Warm air has to leave a robot's body at its left rear corner. The 3 mm plastic tail cover there narrows toward the rear and has a cut-out from x 382 mm aft of the drive axle, reaching outward from 146 mm left of the centre line, between 298 and 362 mm above the floor, with 6 mm corners.

Design the piece that closes this cut-out as a recess and lets the air out rearward, but keeps out a 12 mm test finger. It is fitted from inside the cover, carries no load and is painted in the body's colour. One goes on each robot, 60 a year.

Forming a pocket this deep into the tail itself would stretch its sheet thin, so the pocket is a separate piece. At this volume I print it in PA12 from powder, and no tool is needed for its curved flank.

The front wall is 3 mm thick and stands at x 379 to 382, so the recess begins exactly where the cut-out does. Along the opening's other edges a 5 mm rim follows the cover's inside, 0.2 mm away, and gives the glue its area.

One upright slot, 10 × 40 mm with 3 mm corners, faces rearward, 160 mm from the centre line and at mid-height of the recess. It passes air through about 390 mm² and is narrower than the test finger, so it needs no screen.

CAD program (FreeCAD, mm):

```python
"""Left outlet."""

import FreeCAD as App
import Part
from FreeCAD import Vector
import math

SIDES = (-1, 1)  # left, right
SHELL_ROWS = [
    (-236, 44, 24, 248, 278, 304, 70, 75),
    (-236, 60, 32, 220, 278, 320, 70, 78),
    (-232, 74, 40, 188, 280, 338, 68, 82),
    (-216, 93, 48, 150, 284, 358, 66, 85),
    (-186, 119, 62, 143, 290, 377, 60, 86),
    (-149, 152, 82, 141, 296, 393, 58, 87),
    (-113, 189, 101, 139, 304, 406, 62, 88),
    (-78, 197, 102, 137, 310, 419, 76, 89),
    (-51, 198, 102, 136, 310, 431, 80, 90),
    (-39, 198, 102, 135, 310, 410, 80, 87),
    (-20, 198, 102, 134, 310, 410, 80, 86),
    (15, 198, 102, 132, 310, 410, 80, 86),
    (68, 198, 102, 129, 310, 410, 81, 86),
    (135, 198, 102, 125, 310, 410, 82, 86),
    (205, 198, 102, 123, 310, 410, 82, 86),
    (275, 197, 102, 127, 310, 409, 80, 86),
    (340, 187, 100, 146, 310, 407, 74, 86),
    (398, 169, 95, 177, 310, 405, 72, 84),
    (446, 144, 84, 211, 310, 402, 70, 82),
    (478, 119, 70, 242, 310, 384, 70, 80),
    (488, 104, 62, 262, 310, 360, 72, 78),
    (488, 90, 56, 276, 310, 344, 76, 78),
]
TAIL_ROWS = (14, 21)
SHELL_WALL = 3
GLUE_LINE = 0.2
ROUTER_R = 6
SHELL_DRAFT = 1.5  # degrees, where a flank meets the flat top and bottom
OUTLET = [(146, 362), (146, 298), (210, 298), (210, 362)]  # y, z of the recess in each rear corner
OUTLET_X, OUTLET_SLOT = 382, (160, 330, 10, 40)  # the slot's y, z, width and height
SCOOP_RIM, SCOOP_BACK, SCOOP_LENGTH = 5, 3, 80


def shell_row(run):
    """The shell's sizes at a place along the guide rows, which steer it as a spline's control points do."""
    beyond = lambda last, before: [2 * a - b for a, b in zip(last, before)]
    rows = [beyond(*SHELL_ROWS[:2]), *SHELL_ROWS, beyond(*SHELL_ROWS[:-3:-1])]
    k = min(max(int(run), 0), len(SHELL_ROWS) - 2)
    t = run - k
    weights = ((1 - t) ** 3, 3 * t ** 3 - 6 * t * t + 4, -3 * t ** 3 + 3 * t * t + 3 * t + 1, t ** 3)
    return [sum(w * v for w, v in zip(weights, column)) / 6 for column in zip(*rows[k:k + 4])]


def shell_point(run, rise):
    """A point of the right flank: rise is -1 at the flat bottom, 0 at the widest line and 1 at the flat top."""
    x, half, flat, bottom, widest, top, below, above = shell_row(run)
    z, full = (top, above / 100) if rise > 0 else (bottom, below / 100)
    t = abs(rise)
    b1, b2, b3 = 3 * t * (1 - t) ** 2, 3 * t * t * (1 - t), t ** 3
    draft = math.copysign((half - flat) * full * math.tan(math.radians(SHELL_DRAFT)), rise)
    return Vector(x, half + (flat - half) * (b2 * (1 - full) + b3), widest + (z - widest) * (b1 * full + b2 + b3) - b2 * draft)


def shell_inward(run, rise, step=1e-3):
    along = shell_point(run + step, rise) - shell_point(run - step, rise)
    inward = along.cross(shell_point(run, rise + step) - shell_point(run, rise - step))
    inward.normalize()
    return inward


def shell_section(run, depth, flat):
    """The outline at that depth under the skin; flat draws it into one plane, to end a loft."""
    under = lambda rise: shell_point(run, rise) + shell_inward(run, rise) * depth
    right = [under(k / 8) for k in range(-8, 9)]
    if flat:
        right = [Vector(right[8].x, p.y, p.z) for p in right]
    left = [Vector(p.x, -p.y, p.z) for p in right]
    ends = [(under(end) - under(end * 0.999)) * (end / 0.008) for end in SIDES]

    def flank(points, way):
        start, finish = [Vector(0, way * end.y, end.z) for end in ends]
        curve = Part.BSplineCurve()
        curve.interpolate(Points=points, Parameters=[float(k) for k in range(17)],
                          InitialTangent=start, FinalTangent=finish, Scale=False)
        return curve.toShape()

    return Part.Wire([
        flank(right, 1),
        Part.LineSegment(right[-1], left[-1]).toShape(),
        flank(left, -1),
        Part.LineSegment(left[0], right[0]).toShape(),
    ])


def skin(rows, depth=0):
    """The body between two guide rows, that far under the shell's outside."""
    count = 3 * (rows[1] - rows[0])
    sections = [shell_section(rows[0] + k / 3, depth, k in (0, count)) for k in range(count + 1)]
    return Part.makeLoft(sections, True, False, False, 8)


def rounded_block(corner, length, width, height, radius):
    """A box with its four edges along x rounded."""
    block = Part.makeBox(length, width, height, corner)
    return block.makeFillet(radius, [e for e in block.Edges if e.BoundBox.XLength > length / 2])


def recess_block(corners, x, grow=0):
    (y0, z0), (y1, z1) = corners[1], corners[3]
    return rounded_block(Vector(x, y0 - grow, z0 - grow), SCOOP_LENGTH,
                         y1 - y0 + 2 * grow, z1 - z0 + 2 * grow, ROUTER_R + grow)


def make_right_outlet():
    """A recess that is bonded behind a cut-out of the shell; it opens from its back wall toward the tail."""
    back_x = OUTLET_X - SCOOP_BACK
    y, z, width, height = OUTLET_SLOT
    part = recess_block(OUTLET, back_x, SCOOP_RIM).common(skin(TAIL_ROWS, SHELL_WALL + GLUE_LINE))
    part = part.cut(recess_block(OUTLET, OUTLET_X))
    slot = rounded_block(Vector(back_x, y - width / 2, z - height / 2), SCOOP_BACK, width, height, 3)
    return part.cut(slot)


result = make_right_outlet().mirror(Vector(0, 0, 0), Vector(0, 1, 0))
Part.show(result)
```
